This is the right-hand side of a benchtop robot's base, 115 mm high; it joins front, rear panel, floor and three cross bars, and carries a bridge column that brings 100 N down and 10 N m sideways. In mm from its outer face, underside and middle (rear positive): front and rear parts meet it at ±297.25 with M5 screws 16 in, 15 and 100 up; cross bars, undersides 93 up, end 28.5 in, with M5 screws 36 in at ±7.5 about -205, -20 and 165; the floor, its top 2 up, ends 25.3 in, with M4 screws 35 in at ±93 and ±280, M6 feet at ±255 and an M4 earth screw at 123.75. A deck sheet rests 113 up; the column lies outside with M6 screws 21 and 99 up at 203.25 and 270.25, and 4 mm pins 109.5 up at 189.75 and 277.75; 300 a year.

Nearly everything this member holds runs along its length, so I extrude it in 6063-T6 and saw it to 594.5 mm. Three inward ledges carry deck, cross bars and floor without brackets. The two main ledges are 6 mm thick, which gives an M5 screw more than seven turns of thread.

The column's screws go into nuts in two T-slots, 6.2 mm wide, at 21 and 99 mm up. The sideways 10 N m becomes 10/0.078 = 128 N on two nuts, which the 2.5 mm lips carry easily. Slots leave the column free to slide, so two reamed 3.98 mm holes for pressed pins fix its place. They are 6 mm deep, and stop 1.9 mm short of the hollow of a third slot in the top face.

The section is hollow between the slots, with 3 mm walls. Round ports in it need only tapping for the M5 end screws. All cross holes are drilled in one jig.

CAD program (FreeCAD, mm):

```python
"""Right side member."""

import FreeCAD as App
import Part
from FreeCAD import Vector

BASE_H = 115
NOSE_BACK = 49
SIDE_L, SIDE_W, LEDGE_W, LEDGE_T = 594.5, 25, 20, 6
SIDE_Y = NOSE_BACK + SIDE_L / 2
SIDE_SLOTS, SLOT_W, SLOT_LIP, TOP_SLOT = (21, 99), 6.2, 2.5, 13.5  # T-slots for size 6 nuts
SIDE_PORT_IN, SIDE_PORTS = 16, (15, 100)
PANEL_T = 2  # the floor's thickness, and how far the deck's ledge lies below the top
CROSS, CROSS_YS, CROSS_SCREW_IN = (483, 30, 20), (-205, -20, 165), 36
LEDGE_IN, FLOOR_SCREW_YS, FOOT_YS = 35, (-280, -93, 93, 280), (-255, 255)
FRAME_EARTH_Y = 470
COLUMN_Y = 522
COLUMN_DOWELS = [(y, 109.5) for y in (14, 102)]
THREAD = {2.5: 0.45, 3: 0.5, 4: 0.7, 5: 0.8, 6: 1}
DOWEL_PRESS = 3.98
DOWEL_IN = 5.5
DOWEL_HOLE = DOWEL_IN + 0.5
UP = Vector(0, 0, 1)
DOWN = Vector(0, 0, -1)
RIGHT = Vector(1, 0, 0)
BOTH = (-1, 1)


def half(size):
    return -size / 2, size / 2


def drill(points, up, d, depth):
    return [Part.makeCylinder(d / 2, depth, Vector(*point), up * -1) for point in points]


def outline(*corners):
    """A bar along the member with a square-cornered section; a corner (x, z, r) is rounded."""
    points = [Vector(corner[0], -SIDE_L / 2, corner[1]) for corner in corners]
    bends = []
    for i, corner in enumerate(corners):
        p = points[i]
        if len(corner) == 3:
            r = corner[2]
            u = (points[i - 1] - p).normalize()
            v = (points[(i + 1) % len(points)] - p).normalize()
            middle = p + (u + v) * (r * (1 - 0.5 ** 0.5))
            bends.append((p + u * r, middle, p + v * r))
        else:
            bends.append((p, None, p))
    edges = []
    for i, (start, middle, end) in enumerate(bends):
        edges.append(Part.LineSegment(bends[i - 1][2], start).toShape())
        if middle is not None:
            edges.append(Part.Arc(start, middle, end).toShape())
    return Part.Face(Part.Wire(edges)).extrude(Vector(0, SIDE_L, 0))


deck, shelf = BASE_H - PANEL_T, BASE_H - PANEL_T - CROSS[2]
side = outline(
    (-SIDE_W, 0, 0.8), (0, 0, 0.8), (0, BASE_H, 0.8), (-SIDE_W, BASE_H, 0.8),
    # ledge for the deck
    (-SIDE_W, deck), (-SIDE_W - 3, deck), (-SIDE_W - 3, deck - 3), (-SIDE_W, deck - 3),
    # for the cross members
    (-SIDE_W, shelf), (-SIDE_W - LEDGE_W, shelf), (-SIDE_W - LEDGE_W, shelf - LEDGE_T), (-SIDE_W, shelf - LEDGE_T),
    # for the floor
    (-SIDE_W, PANEL_T + LEDGE_T), (-SIDE_W - LEDGE_W, PANEL_T + LEDGE_T), (-SIDE_W - LEDGE_W, PANEL_T), (-SIDE_W, PANEL_T),
)

cuts = [
    outline((-22, 20.5, 1), (-11, 20.5, 1), (-11, 29.5, 1), (-3, 29.5, 1), (-3, 90.5, 1), (-11, 90.5, 1), (-11, 94.5, 1), (-22, 94.5, 1)),
    outline((-22, 3, 1), (-3, 3, 1), (-3, 10, 1), (-22, 10, 1)),
]
for z in SIDE_SLOTS:
    cuts.append(outline(
        (0, z - SLOT_W / 2), (-SLOT_LIP, z - SLOT_W / 2),
        (-SLOT_LIP, z - 5.6, 0.5), (-8, z - 5.6, 0.5), (-8, z + 5.6, 0.5), (-SLOT_LIP, z + 5.6, 0.5),
        (-SLOT_LIP, z + SLOT_W / 2), (0, z + SLOT_W / 2),
    ))
cuts.append(outline(
    (-TOP_SLOT - SLOT_W / 2, BASE_H), (-TOP_SLOT - SLOT_W / 2, BASE_H - 2),
    (-TOP_SLOT - 5.6, BASE_H - 2, 0.5), (-TOP_SLOT - 5.6, BASE_H - 7, 0.5),
    (-TOP_SLOT + 5.6, BASE_H - 7, 0.5), (-TOP_SLOT + 5.6, BASE_H - 2, 0.5),
    (-TOP_SLOT + SLOT_W / 2, BASE_H - 2), (-TOP_SLOT + SLOT_W / 2, BASE_H),
))
side = side.cut(cuts)
side = side.cut(drill([(-SIDE_PORT_IN, SIDE_L / 2, z) for z in SIDE_PORTS], Vector(0, 1, 0), 5 - THREAD[5], SIDE_L))

holes = []
for end in BOTH:
    holes += drill([(-SIDE_PORT_IN, end * SIDE_L / 2, z) for z in SIDE_PORTS], Vector(0, end, 0), 5, 14)
holes += drill([(-CROSS_SCREW_IN, y + dy, shelf) for y in CROSS_YS for dy in half(CROSS[1] / 2)], UP, 5, LEDGE_T)
holes += drill([(-LEDGE_IN, y, PANEL_T) for y in FLOOR_SCREW_YS], DOWN, 4, LEDGE_T)
holes += drill([(-LEDGE_IN, y, PANEL_T) for y in FOOT_YS], DOWN, 6, LEDGE_T)
holes += drill([(0, COLUMN_Y + y - SIDE_Y, z) for y, z in COLUMN_DOWELS], RIGHT, DOWEL_PRESS, DOWEL_HOLE)
holes += drill([(-LEDGE_IN, FRAME_EARTH_Y - SIDE_Y, PANEL_T)], DOWN, 4, LEDGE_T)

result = side.cut(holes)
Part.show(result)
```
